Design the half of a toy's clockwork case that holds the gears. Datum: the winding shaft's axis, as (back, up), and the case's outer face, in mm.

- Shafts: winding, 2 across, (0, 0); cam, 2.4, (-4.68, -5.99); 1.2 pivots of middle gear (0.85, -7.16), escape wheel (5.31, -5.54) and fork (7.72, -2.34). Wheels start 1.2 inside the face, the fork's blade 2.5. Wheel and fork must stand upright before the lid is on.
- Partition at 6.1, then the other half. Both have 1.44 holes at (-8.3, 9.1) and (8.3, -9.8).
- The other half's three straps, at top middle and 5.6 below the axis front and back, have windows 2.3 wide ending 1.8 from the face.
- Outline 22 × 24, corners 4, centred 0.2 low. Rubber touches the face beyond 7.4 back.
- A 3 mm thick leg slides outside, its 2.2 slot on (-7.38, 6.73).

A 5 mm gear hub, ending 1.6 inside the face, pushes outward with 70 N. 300,000 a year.

An acetal tray, injection moulded with 1 mm floor and walls, gives greased bearings without bushes. Every bearing has 0.08 mm of play.

The 70 N lands on a boss 3.2 mm across and 0.5 high. Its ring of about 4 mm² sees 18 MPa; the floor's bending is to be tested. The boss leaves the hub's gate stub room.

Escape wheel and fork get bearings 2.2 mm deep, so they stand alone during assembly. The wheel's bearing grows outward, as its pinion needs the floor inside. The fork's grows inward, as rubber lies outside. The middle gear stands on its own broad wheel, so 1 mm is enough.

Two 1.4 mm pins run through the partition into the other half, and line up all three pieces. Three ramped lugs, 0.45 mm proud, take the straps.

A 2 mm peg guides the leg. It is moulded long and upset hot into a 3.6 mm head once the leg is on.

CAD program (CadQuery, mm):

```python
"""Gear case.

The origin lies on the winding shaft's axis, with x pointing back and y up. The outer face is at z = -5.5, and z points from it toward the other half.
"""

from math import cos, radians, sin, tan
import cadquery as cq


def polar(radius, angle, centre=(0, 0)):
    return (centre[0] + radius * cos(radians(angle)), centre[1] + radius * sin(radians(angle)))


def lean(length, angle):
    return length * tan(radians(angle))


FINE_DRAFT = 0.6
LEAD_IN = 0.3
SHAFT_D = 2
CASE_W, CASE_D, CASE_H, CASE_R, CASE_DROP = 11, 22, 24, 4, 0.2
FLOOR, LID, PLATE = 1, 0.9, 0.8  # thickness of the gear case's floor, the spring case's floor and the partition
WALL, ROOT_R, SPRING_ROOM = 1, 0.4, 3.2
SIDE = CASE_W / 2
GEAR_FLOOR, SPRING_FLOOR = -SIDE + FLOOR, SIDE - LID
SPRING_RIM = SPRING_FLOOR - SPRING_ROOM
GEAR_RIM = SPRING_RIM - PLATE
PLAY = 0.08
END_PLAY = 0.1
MOUTH = 0.1
PIN_D = 1.4
PIN_L = 2.9
POST_D = 3.4
PINS = [(-8.3, 9.1), (8.3, -9.8)]
LUG_W = 2
LUG_H = 0.45
LUG_L = 1.4
LUG_Z = -3.6
SNAP_DROP = 5.4
SNAPS = [(0, CASE_H / 2, 0), (-SNAP_DROP, CASE_D / 2, 90), (SNAP_DROP, CASE_D / 2, -90)]
MODULE = 0.3
DRIVE_TEETH, CAM_PINION, CAM_TEETH, MIDDLE_PINION, MIDDLE_TEETH, ESCAPE_PINION = 41, 10, 30, 8, 24, 8
MESH_IN = 0.05  # the bearings stand this much closer, as the teeth push the shafts apart: the contact ratio stays above 1.1 with all play taken up
TO_CAM, TO_MIDDLE, TO_ESCAPE, TO_FORK, FORK_REACH = 232, 348, 20, 53, 4
WIND_AT = (0, 0)
CAM_AT = polar(MODULE * (DRIVE_TEETH + CAM_PINION) / 2 - MESH_IN, TO_CAM, WIND_AT)
MIDDLE_AT = polar(MODULE * (CAM_TEETH + MIDDLE_PINION) / 2 - MESH_IN, TO_MIDDLE, CAM_AT)
ESCAPE_AT = polar(MODULE * (MIDDLE_TEETH + ESCAPE_PINION) / 2 - MESH_IN, TO_ESCAPE, MIDDLE_AT)
FORK_AT = polar(FORK_REACH, TO_FORK, ESCAPE_AT)
PIVOT_D = 1.2
CAM_SHAFT_D = 2.4
HOUSING_D = 2.6
HOUSING_H = 1.2
THRUST_D, GATE_ROOM = 3.2, 0.5  # the boss that the drive gear's hub runs on; room for the stub of a mould's gate
ARBORS = {"middle": (MIDDLE_AT, GEAR_FLOOR, -SIDE), "escape": (ESCAPE_AT, GEAR_FLOOR, -SIDE - HOUSING_H), "fork": (FORK_AT, GEAR_FLOOR + HOUSING_H, -SIDE)}
LEG_X = 5.65
THIGH_T = 3
GUIDE, GUIDE_AIM = 13, 102  # the peg stands high and forward, so that the heel lands softly and the toe leaves the floor early
PEG_D = 2
PEG_HEAD_D = 3.6
PEG_HEAD_H = 0.9
LEG_OUT = LEG_X + THIGH_T + END_PLAY
PEG_AT = polar(GUIDE, GUIDE_AIM, CAM_AT)


def rod(d, start, end, at=(0, 0)):
    """A cylinder along z."""
    return cq.Workplane("XY", origin=(*at, min(start, end))).circle(d / 2).extrude(abs(end - start))


def bore(body, d, at, face, end, mouth=LEAD_IN):
    """Cuts a hole down along z, with a lead-in on the face that the shaft enters."""
    return (
        body.copyWorkplane(cq.Workplane("XY", origin=(0, 0, face)))
        .pushPoints([at])
        .cskHole(d, d + 2 * mouth, 90, depth=face - end)
    )


def case_outline(inset=0):
    return (
        cq.Sketch()
        .push([(0, -CASE_DROP)])
        .rect(CASE_D - 2 * inset, CASE_H - 2 * inset)
        .reset()
        .vertices()
        .fillet(CASE_R - inset)
    )


# A tray that is open at the rim
depth = GEAR_RIM - GEAR_FLOOR
rim = cq.Workplane("XY", origin=(0, 0, GEAR_RIM))
chamber = (
    rim.placeSketch(case_outline(WALL))
    .extrude(-depth, taper=FINE_DRAFT)
    .faces("<Z")
    .edges()
    .fillet(ROOT_R)
)
case = (
    cq.Workplane("XY", origin=(0, 0, GEAR_RIM))
    .placeSketch(case_outline())
    .extrude(-(GEAR_RIM + SIDE), taper=FINE_DRAFT)
    .cut(chamber)
)
posts = (
    cq.Workplane("XY", origin=(0, 0, GEAR_FLOOR))
    .pushPoints(PINS)
    .circle(POST_D / 2 + lean(depth, FINE_DRAFT))
    .extrude(depth, taper=FINE_DRAFT)
)
case = case.union(posts)

# A peg guides the leg. Once the leg is on, its end is upset hot into a head, which holds the leg upright against the case.
peg = (
    rod(PEG_D, -SIDE, -LEG_OUT, PEG_AT)
    .union(rod(PEG_HEAD_D, -LEG_OUT, -LEG_OUT - PEG_HEAD_H, PEG_AT))
    .faces("<Z")
    .edges()
    .chamfer(LEAD_IN / 2)
)
case = case.union(peg)

# Bearings: the shafts' ends carry the lead-ins
for at, face, end in ARBORS.values():
    case = case.union(rod(HOUSING_D, face, end, at))
    case = bore(case, PIVOT_D + PLAY, at, face, end, MOUTH)
case = bore(case, CAM_SHAFT_D + PLAY, CAM_AT, GEAR_FLOOR, -SIDE, MOUTH)

# The drive gear's hub runs on a boss, and the stub of its gate passes outside this
case = case.union(rod(THRUST_D, GEAR_FLOOR, GEAR_FLOOR + GATE_ROOM))
case = bore(case, SHAFT_D + PLAY, WIND_AT, GEAR_FLOOR + GATE_ROOM, -SIDE, MOUTH)

# Pins that locate the partition and the spring case
for at in PINS:
    case = case.union(rod(PIN_D, GEAR_RIM, GEAR_RIM + PIN_L, at))
case = case.faces(">Z").edges().chamfer(LEAD_IN)

# Ramped lugs for the spring case's straps
lug = (
    cq.Workplane("YZ")
    .polyline([(-WALL / 2, LUG_Z), (LUG_H, LUG_Z), (LUG_H, LUG_Z + 0.4), (-0.1, LUG_Z + LUG_L), (-WALL / 2, LUG_Z + LUG_L)])
    .close()
    .extrude(LUG_W / 2, both=True)
)
for x, y, turn in SNAPS:
    case = case.union(
        lug.translate((x, y, 0)).rotate((0, 0, 0), (0, 0, 1), turn).translate((0, -CASE_DROP, 0))
    )

result = case
```
